A servo motor's rotor core is a pack of 102 identical sheets, 51 mm long in all. At 6,000 motors that's 612,000 sheets a year, so one sheet shape has to do every job.

The pack is pressed on a shaft seat of 50.06 mm, which has a keyway 8 mm wide with its floor at 22 mm radius. Peak torque is 28.7 N m.

Sixteen arc magnets are glued outside, in two rows of eight. Their inner radius is 43.2 mm, each covers 40 degrees, and they are 1.6 mm thick at the edges. Something has to place them round the core. The second row must sit 7.5 degrees round from the first, to cancel cogging. Each pole sends 1.15 mWb into the core, half of it each way round. Keep the rotor light where the flux allows.

The stagger comes from turning half the pack over. Eight nibs on the rim place the magnets, and their pattern lies 3.75 degrees off the key tab. Turned over, it lies 3.75 degrees off the other way, which makes 7.5 degrees between the rows from one die.

A nib is 3.4 mm wide in a gap of about 3.8 mm, and 0.8 mm high, half a magnet's edge.

The sheet is 0.5 mm electrical steel from a progressive die, bonded into a pack. Its 50 mm bore presses on the seat. The tab is 7.9 mm wide and stops 0.3 mm short of the keyway's floor, so it sets the angle without spoiling the fit.

Eight 8 mm holes at 34 mm radius save about 160 g a rotor. Beside a hole, 10.2 mm of the ring's 18.2 mm is left. Half a pole's flux, 0.57 mWb over 10.2 x 51 mm, makes 1.1 T there, well short of saturation.

The model, in CadQuery:

```python
"""Rotor lamination. The nibs place the magnets. They lie half the stagger off the key tab, so the half of the stack that is turned over staggers the rows."""

import cadquery as cq

SHEET_T = 0.5
CORE_SEAT_D = 50
CORE_KEY_W = 8
CORE_KEY_DEPTH = 3
POLES = 8
ROTOR_R = 43.2
STAGGER = 7.5
NIB_W, NIB_H, LIGHTENING_D, LIGHTENING_R, TAB_PLAY = 3.4, 0.8, 8, 34, 0.1
NIB_ANGLES = [90 + STAGGER / 2 + 360 * (k + 0.5) / POLES for k in range(POLES)]
TAB_W, TAB_TIP = CORE_KEY_W - TAB_PLAY, CORE_SEAT_D / 2 - CORE_KEY_DEPTH + 0.3

lamination = (
    cq.Workplane("XY")
    .circle(ROTOR_R)
    .circle(CORE_SEAT_D / 2)
    .extrude(SHEET_T)
    .polarArray(ROTOR_R, NIB_ANGLES[0], 360, POLES)
    .rect(2 * NIB_H, NIB_W)
    .extrude(SHEET_T)
    .moveTo(0, TAB_TIP + CORE_KEY_DEPTH)
    .rect(TAB_W, 2 * CORE_KEY_DEPTH)
    .extrude(SHEET_T)
    .polarArray(LIGHTENING_R, 180 / POLES, 360, POLES)
    .circle(LIGHTENING_D / 2)
    .cutBlind(SHEET_T)
)

result = lamination
```
